A robot's gripper stands out to one side on this arm, which also leads its air tubes and sensor cable. Datum: the end face of the tool block, measured outward.
- The block has a round socket, 50.2 mm wide and 10 mm deep. A collar of the same bore continues it to 24 mm outside the face.
- The gripper's head has a 50.2 mm socket from 287 to 332 mm.
- Set screws with 5.5 mm points, 4 mm long, enter from both: four at 12 mm, a quarter turn apart, and opposite pairs at 297.5 and 321.5 mm, in line with two of the four.
- Epoxy fills the play.
- At the hardest stop, 600 N acts across it, 410 mm out.
- Two 6 mm air tubes and a 5 mm cable run inside. 100 are needed a year.

Both sockets are round and the lines run inside, so standard tube is the obvious stock: 50 mm outside with a 4 mm wall, in 6061-T6. It is sawn to 342 mm, which fills both sockets to their floors. Such tube can be some tenths of a millimetre over size or out of round, and the sockets leave only 0.2 mm, so its ends are skimmed to 50 mm on a lathe: 34 mm long for the block and collar, 45 mm for the head.

The weakest place is the ring of four holes at 12 mm, where two of them can lie in the most stretched fibres. There the section modulus falls from 6.2 to 5.2 cm³. The load gives 600 × 0.398 = 239 N m, or 46 MPa, a small part of what this alloy bears.

The holes are 5.7 mm, so the screws' points drop in and set the angle of the gripper. They also keep the tube in place if the epoxy ever lets go. The 42 mm bore takes all three lines with ease. The tube is drilled in a jig and then anodised against the release agent.

CAD program (build123d, mm):

```python
"""Gripper tube. Its end in the tool block is on z = 0 and +z points outward, so the block's end face, the brief's datum, is at z = 10."""

import math
from typing import NamedTuple
from build123d import *

PITCH = {3: 0.5, 4: 0.7, 5: 0.8, 6: 1, 8: 1.25, 10: 1.5, 12: 1.75, 16: 2}
TAP_DRILL = {3: 2.5, 4: 3.3, 5: 4.2, 6: 5, 8: 6.8, 10: 8.5, 12: 10.2, 16: 14}
DRILL_POINT = 140
WAYS = {"+X": (1, 0, 0), "-X": (-1, 0, 0), "+Y": (0, 1, 0), "-Y": (0, -1, 0), "+Z": (0, 0, 1), "-Z": (0, 0, -1)}


def side(way, x=0, y=0, z=0):
    """The plane through a point that looks along an axis."""
    return Plane((x, y, z), x_dir=WAYS["+Y" if "X" in way else "+X"], z_dir=WAYS[way])


def outline(points, plane=Plane.XY):
    """A sketch through (x, y) corners; a third number rounds that corner."""
    with BuildSketch(plane) as sketch:
        Polygon(*[p[:2] for p in points], align=None)
        for x, y, r in (p for p in points if len(p) == 3):
            fillet(sketch.vertices().sort_by_distance((x, y, 0))[0], r)
    face = sketch.sketch.face()
    return face if face.normal_at().dot(plane.z_dir) > 0 else -face


def turned(points, plane=Plane.XY, mode=Mode.ADD):
    """Revolves (radius, height) corners about the plane's normal."""
    revolve(outline(points, Plane(plane.origin, x_dir=plane.x_dir, z_dir=-plane.y_dir)), Axis(plane.origin, plane.z_dir), mode=mode)


def ring(inner, outer, z0, z1, plane=Plane.XY, mode=Mode.ADD):
    turned([(inner / 2, z0), (outer / 2, z0), (outer / 2, z1), (inner / 2, z1)], plane, mode)


class Holes(NamedTuple):
    """Like holes under the plane: "drilled", "tapped" (d is the thread, fine its pitch if not coarse) or "reamed"; sink is a counterbore's diameter and depth."""
    plane: Plane
    points: list
    d: float
    depth: float
    kind: str = "drilled"
    through: bool = True
    sink: tuple = (0, 0)
    above: float = 0.01
    fine: float = 0

    @property
    def pitch(self):
        return self.fine or PITCH.get(self.d, 0)

    @property
    def drilled_depth(self):
        return self.depth + (0 if self.through else 2 * self.pitch if self.kind == "tapped" else 1 if self.kind == "reamed" else 0)

    @property
    def drill_d(self):
        return self.d - self.fine if self.fine else TAP_DRILL[self.d] if self.kind == "tapped" else self.d - 0.2 if self.kind == "reamed" else self.d

    def seats(self):
        return [self.plane.location * Pos(x, y, -self.sink[1]) for x, y in self.points]

    def cut(self):
        r, core, deep = self.d / 2, self.drill_d / 2, self.drilled_depth
        foot = [(0, -deep), (r, -deep)]
        if not self.through:
            step = [(core, -self.depth), (r, -self.depth)] if core < r else []
            foot = [(0, -deep - core / math.tan(math.radians(DRILL_POINT / 2))), (core, -deep), *step]
        wide, sunk = self.sink
        mouth = [(r, -sunk), (wide / 2, -sunk), (wide / 2, self.above)] if wide else [(r, self.above)]
        with BuildPart() as tool:
            turned([*foot, *mouth, (0, self.above)])
        return [self.plane.location * Pos(x, y) * tool.part for x, y in self.points]

    def threads(self):
        at = self.plane.from_local_coords
        return [{"male": False, "d": self.d, "pitch": self.pitch, "from": list(at((x, y, -self.sink[1]))), "to": list(at((x, y, -self.depth)))}
                for x, y in self.points if self.kind == "tapped"]


def tapped(plane, points, m, depth, through=False, **more):
    return Holes(plane, points, m, depth, "tapped", through, **more)


def machine(features):
    for feature in features:
        add(feature.cut(), mode=Mode.SUBTRACT)


TOOL_TUBE_D = 50
TOOL_TUBE_WALL = 4
COLLAR_L = 24
ROUND_WAYS, DOG_POINT = ("+Y", "-Y", "+X", "-X"), (5.5, 4)                               # ISO 4028 M8
BLOCK_L = 200
TUBE_SEAT = 10
HEAD_Y = -387
HEAD_H = 84
HEAD_SEAT = 45
GRIPPER_TUBE_L = -HEAD_Y + HEAD_SEAT - BLOCK_L / 2 + TUBE_SEAT
HEAD_GRIPS = [tapped(side(way, 0, -HEAD_SEAT / 2, z), [(0, -12), (0, 12)], 8, 18, True) for way, z in (("+Z", HEAD_H / 2), ("-Z", -HEAD_H / 2))]


def dog_holes(*from_end, length):
    """Where the points of the set screws enter a tool tube: four in the collar, and pairs near its far end."""
    rows = [(way, TUBE_SEAT + COLLAR_L / 2) for way in ROUND_WAYS] + [(way, length - z) for z in from_end for way in ROUND_WAYS[:2]]
    return [Holes(side(way, z=z).offset(TOOL_TUBE_D / 2), [(0, 0)], DOG_POINT[0] + 0.2, TOOL_TUBE_WALL + 1) for way, z in rows]


GRIPPER_TUBE_HOLES = dog_holes(*[HEAD_SEAT / 2 + y for _, y in HEAD_GRIPS[0].points], length=GRIPPER_TUBE_L)
length = GRIPPER_TUBE_L
holes = GRIPPER_TUBE_HOLES

with BuildPart() as tube:
    ring(TOOL_TUBE_D - 2 * TOOL_TUBE_WALL, TOOL_TUBE_D, 0, length)
    machine(holes)

result = tube.part
```
